This post carries a swinging clamp arm and one end of a work support above a turning table, and 300 are needed a year. Measured from the arm's pivot, the table's top is 60 mm below and the support's underside 67 mm above, and their screws lie 20 mm inward: two M5 from below, 14 mm apart along the pivot, and one M4 from above. Two flanged bushes, 12 mm outside with 2 mm flanges, sit between arm plates 32.4 mm apart; an 8 mm pin 20 mm inward and 13.3 mm up catches the arm under a 100 N lean 110 mm outside the pivot, and an M6 stop screw 36 mm up takes 180 N on one post of each pair.

The bushes have to line up, and table, support, pin and stop all refer to the same pivot. One milled block of 6061 holds these places better than a joined assembly.

It is 127 mm high, 18 mm thick and 28 mm wide, which leaves 0.2 mm at each bush flange. An ear of 11 mm radius carries the pivot out from the post, with 5 mm of metal round the 12 mm bore, and 7 mm fillets where it joins.

Once the pin holds the arm, leaning puts 100 N at 130 mm from the post's middle, or 13 N m at its foot. Until then the linkage holds the arm and pushes the pivot outward, which makes up to 38 N m. Over a section of 28 x 18 mm that is 25 MPa. The screws work only 9 mm from the edge the post would tip on, so each takes about 2,100 N, and I tap their holes 12 mm deep. Every post gets the stop screw's thread, so one part serves both places.

The part in OpenSCAD (millimetres):

```openscad
// Upright. Carries one arm and one end of the work support. Its origin is the pivot; x points outward along the open arm, y points up.

$fn = 96;

PIVOT_Y = 80;
PIVOT_Z = 60;
PIVOT_D = 8;
BUSH_WALL = 2;
UPRIGHT_W = 28;
UPRIGHT_T = 18;
UPRIGHT_H = 127;
UPRIGHT_Y = 60;
UPRIGHT_SCREW = 7;
EAR_R = 11;
EAR_FILLET = 7;
STOP_HEIGHT = 36;
STOP_D = 6;
ROOT_R = 9;
REST_PIN_D = 8;
REST_GAP = 0.3;
M4_PITCH = 0.7;
M5_PITCH = 0.8;
M4_TAP_DRILL = 3.3;
M5_TAP_DRILL = 4.2;
LEAD_IN = 0.5;
RIGHT = [0, 90, 0];
BACK = [-90, 0, 0];
FRONT = [90, 0, 0];
BOTH = [-1, 1];
eps = 0.01;

middle = UPRIGHT_Y - PIVOT_Y;
REST_PIN_AT = [middle, ROOT_R + REST_GAP + REST_PIN_D / 2];

// A hole that starts at the point and runs the given way.
module hole(point, way, d, depth) {
    translate(point)
        rotate(way)
            translate([0, 0, -eps])
                cylinder(d = d, h = depth + eps);
}

module blind_thread(point, way, d, depth, pitch, tap_drill) {
    hole(point, way, d, depth);
    hole(point, way, tap_drill, depth + 3 * pitch);
}

module profile() {
    offset(r = -EAR_FILLET) offset(delta = EAR_FILLET) {
        translate([middle - UPRIGHT_T / 2, -PIVOT_Z])
            square([UPRIGHT_T, UPRIGHT_H]);
        translate([middle, -EAR_R])
            square([-middle, 2 * EAR_R]);
        circle(EAR_R);
    }
}

// The bush's bore, with a lead-in at both ends.
module bore() {
    r = PIVOT_D / 2 + BUSH_WALL;
    end = UPRIGHT_W / 2;
    rotate_extrude()
        polygon([
            [0, -end - eps],
            [r + LEAD_IN + eps, -end - eps],
            [r, -end + LEAD_IN],
            [r, end - LEAD_IN],
            [r + LEAD_IN + eps, end + eps],
            [0, end + eps]
        ]);
}

difference() {
    linear_extrude(UPRIGHT_W, center = true)
        profile();
    bore();
    translate(REST_PIN_AT)
        cylinder(d = REST_PIN_D, h = UPRIGHT_W + 2 * eps, center = true);
    for (side = BOTH)
        blind_thread([middle, -PIVOT_Z, side * UPRIGHT_SCREW], BACK, 5, 12, M5_PITCH, M5_TAP_DRILL);
    blind_thread([middle, UPRIGHT_H - PIVOT_Z, 0], FRONT, 4, 12, M4_PITCH, M4_TAP_DRILL);
    hole([middle - UPRIGHT_T / 2, STOP_HEIGHT, 0], RIGHT, STOP_D, UPRIGHT_T + eps);
}
```
